- Two thin tubes brace a model helicopter's tail boom. This piece joins a tube's end to the structure, and one design should serve all four ends.
- Datum: the axis of the 2 mm screw (head 3.8 mm) that holds it against a flat face.
- Tube: 3 mm outside, ending 6.6 mm from the screw axis. Its centre line crosses that axis 1.5 mm above the face.
- At the front the tube leans 4.2° toward the face, which ends about 4 mm from the screw. At the rear it leans 4.2° away from the face, which ends 3 mm from the screw.
- Load: about 10 N along the tube, from 55 g of tail at 4 g. Tail strikes are harder and not measured.
- Outdoors, with vibration.
- 60,000 a year.

At 60,000 a year this is a moulding, in PA6 for toughness when the tail hits the ground. A slide draws the socket.

The eye is 3 mm thick, so its middle lies on the tube's line 1.5 mm off the face. I skew it 4.2° to the socket. Because both its faces are alike, the same piece turned over suits the front and the rear.

The eye is 5.4 mm wide around a 2.2 mm hole, which leaves 1.6 mm each side. The round sleeve starts as a cone 4.4 mm from the screw. That clears the screw head, and it lets the sleeve dip past the edge of the face, at the front and, by about 0.4 mm, at the rear.

The socket is 3.1 mm for glue and covers 7.4 mm of tube. That is 70 mm² of bond, about 0.14 MPa at 10 N.

The model, in FreeCAD:

```python
"""Brace end."""

import math
import FreeCAD as App
import Part
from FreeCAD import Vector

X, Y, Z = Vector(1, 0, 0), Vector(0, 1, 0), Vector(0, 0, 1)
CLEAR = 2.2
GAP, SHEET, STAND_OFF = 22, 1, 7.5
UPPER_Y = GAP / 2 + SHEET  # outer face of an upper plate
LOWER_Y = UPPER_Y + STAND_OFF + SHEET  # outer face of a lower plate
BOOM_Z = 113
FLOOR_Z = 53.5
FLOOR_SCREWS = (69, 5, -57)
FIN_X = -269
SADDLE_LUG = (4.5, 10.5)
BRACE_LENGTH = 205
BRACE_EYE = 3


def mirrored(half):
    """A whole outline from its half at y > 0."""
    return [*half, *[(x, -y) for x, y in half[::-1] if y]]


def upright(shape, x):
    """The edges along z at x."""
    return [e for e in shape.Edges if e.BoundBox.ZLength > BRACE_EYE - 0.01 and abs(e.CenterOfMass.x - x) < 1e-3]


BRACE_ENDS = (Vector(FLOOR_SCREWS[2], LOWER_Y + BRACE_EYE / 2, FLOOR_Z), Vector(FIN_X, SADDLE_LUG[0] + BRACE_EYE / 2, BOOM_Z - SADDLE_LUG[1]))
BRACE_SPAN = (BRACE_ENDS[0] - BRACE_ENDS[1]).Length
BRACE_SKEW = math.degrees(math.asin((BRACE_ENDS[0].y - BRACE_ENDS[1].y) / BRACE_SPAN))
BRACE_SOCKET = (BRACE_SPAN - BRACE_LENGTH) / 2 - 0.3, 14

# the brace along x; the eye is skewed to lie flat on the frame
profile = [(0, 4.4), (1.1, 4.4), (2.4, 6.3), (2.4, BRACE_SOCKET[1]), (0, BRACE_SOCKET[1])]
points = [Vector(height, radius, 0) for radius, height in profile]
end = Part.Face(Part.makePolygon([*points, points[0]])).revolve(Vector(), X, 360)
end = end.makeFillet(1, [e for e in end.Edges if abs(e.CenterOfMass.x - 6.3) < 1e-3])

points = [Vector(x, y, -BRACE_EYE / 2) for x, y in mirrored([(-2.7, 2.7), (2, 2.7), (5.5, 1.5)])]
eye = Part.Face(Part.makePolygon([*points, points[0]])).extrude(Z * BRACE_EYE)
eye = eye.makeFillet(2.6, upright(eye, -2.7))
eye = eye.makeFillet(3, upright(eye, 2))
eye = eye.cut(Part.makeCylinder(CLEAR / 2, BRACE_EYE + 2, Vector(0, 0, -BRACE_EYE / 2 - 1)))
eye.rotate(Vector(), Y, -BRACE_SKEW)

end = end.fuse(eye).removeSplitter()
end = end.cut(Part.makeCylinder(3.1 / 2, 10, Vector(BRACE_SOCKET[0], 0, 0), X))

result = end
Part.show(result)
```
